Three of these ride on a moving rail and work limit switches. Each must be adjustable along its T-slot and stay put once set.

The rail's face is the datum. Its slots are 6 mm wide at 16 mm pitch, with T-nuts for M5 screws whose heads are 8.5 mm across and 5 mm high. The switches have one plunger over each slot. A plunger's tip is a flat 2 mm across. It rests 11 mm above the rail, switches when pressed 1.5 mm, and should end up pressed by 3 mm. The rail passes at up to 125 mm/s in both directions. Two of the dogs mark the ends of travel. There the machine may run on by 22 mm after switching, and the switch must stay operated all that way. Expect oil and some grit. 600 a year.

To press the plunger by 3 mm, the dog stands 11 + 3 = 14 mm above the rail. Both ends of its top slope at 30 degrees from 9 mm up, which is 2 mm below the resting tip, so the plunger always lands on a ramp.

The body is 36 mm long. It holds the switch operated for about 13 mm either side of its middle, 26 mm in all against the 22 mm of run-on. Its 14 mm width leaves 2 mm to a dog in the next slot.

One M5 screw holds it through a foot 4 mm thick at one end. The screw's head ends 9 mm above the rail and passes 2 mm under the plungers.

I mill the profile on its side from C45, so one cut gives ramps, top and foot. Blackening suits the oil.

The part in build123d (millimetres):

```python
"""Dog."""

from math import radians, tan
from typing import NamedTuple
from build123d import *

DOWN = (0, 0, -1)
LEAD_IN = 0.5
DOG_L, DOG_W, DOG_H, DOG_FOOT, DOG_FOOT_T, DOG_RAMP, DOG_ANGLE = 36, 14, 14, 14, 4, 5, 30
DOG_SCREW_X = (DOG_L + DOG_FOOT) / 2
PITCH = {4: 0.7, 5: 0.8, 6: 1, 8: 1.25, 10: 1.5, 12: 1.75, 16: 2}
CLEAR = {4: 4.5, 5: 5.5, 6: 6.6, 8: 9, 10: 11, 12: 13.5}


class Holes(NamedTuple):
    """Like holes that start at their points and run along way. A counterbore or spot face (head) reaches back from there by sink."""

    points: list
    way: tuple
    d: float
    depth: float
    kind: str = "drill"
    through: bool = False
    head: float = 0
    sink: float = 0
    fine: float = 0

    @property
    def pitch(self):
        return self.fine or PITCH[self.d]

    @property
    def drill_d(self):
        return round(self.d - (self.pitch if self.kind == "tap" else 0.2 * (self.kind == "ream")), 1)

    @property
    def drill_depth(self):
        return self.depth + (0 if self.through else 2.5 * self.pitch if self.kind == "tap" else 2 * (self.kind == "ream"))


DOG_HOLE = Holes([(DOG_SCREW_X, 0, DOG_FOOT_T)], DOWN, CLEAR[5], DOG_FOOT_T, through=True)


def outline(points, plane=Plane.XY):
    """A sketch through corners (u, v) or (u, v, radius)."""
    with BuildSketch(plane) as sketch:
        with BuildLine():
            Polyline([p[:2] for p in points], close=True)
        make_face()
        for p in points:
            if len(p) > 2 and p[2]:
                fillet(sketch.vertices().sort_by_distance((*p[:2], 0))[0], p[2])
    return sketch.sketch


def turned(points):
    """A solid turned about z from corners (radius, z)."""
    with BuildPart() as part:
        revolve(outline(points, Plane.XZ), Axis.Z)
    return part.part


def cut_holes(*sets):
    for h in sets:
        r, core = h.d / 2, h.drill_d / 2
        mouth = [(0, -h.sink), (h.head / 2, -h.sink), (h.head / 2, 0)] if h.head else [(0, 0)]
        mouth += [(r + LEAD_IN, 0), (r, LEAD_IN)] if h.kind == "ream" else [(r, 0)]
        end = [(r, h.depth), (core, h.depth), (core, h.drill_depth)] if h.kind == "tap" and not h.through else [(r, h.drill_depth)]
        tool = turned(mouth + end + [(0, h.drill_depth + (0 if h.through else core / tan(radians(59))))])
        with Locations(*[Plane(p, z_dir=h.way).location for p in h.points]):
            add(tool, mode=Mode.SUBTRACT)


def dog_outline():
    end, flat, toe = DOG_L / 2, DOG_L / 2 - DOG_RAMP / tan(radians(DOG_ANGLE)), DOG_L / 2 + DOG_FOOT
    return [(-end, 0), (toe, 0), (toe, DOG_FOOT_T), (end, DOG_FOOT_T, 2.2), (end, DOG_H - DOG_RAMP), (flat, DOG_H), (-flat, DOG_H), (-end, DOG_H - DOG_RAMP)]


with BuildPart() as dog:
    extrude(outline(dog_outline(), Plane.XZ), DOG_W / 2, both=True)
    cut_holes(DOG_HOLE)

result = dog.part
```
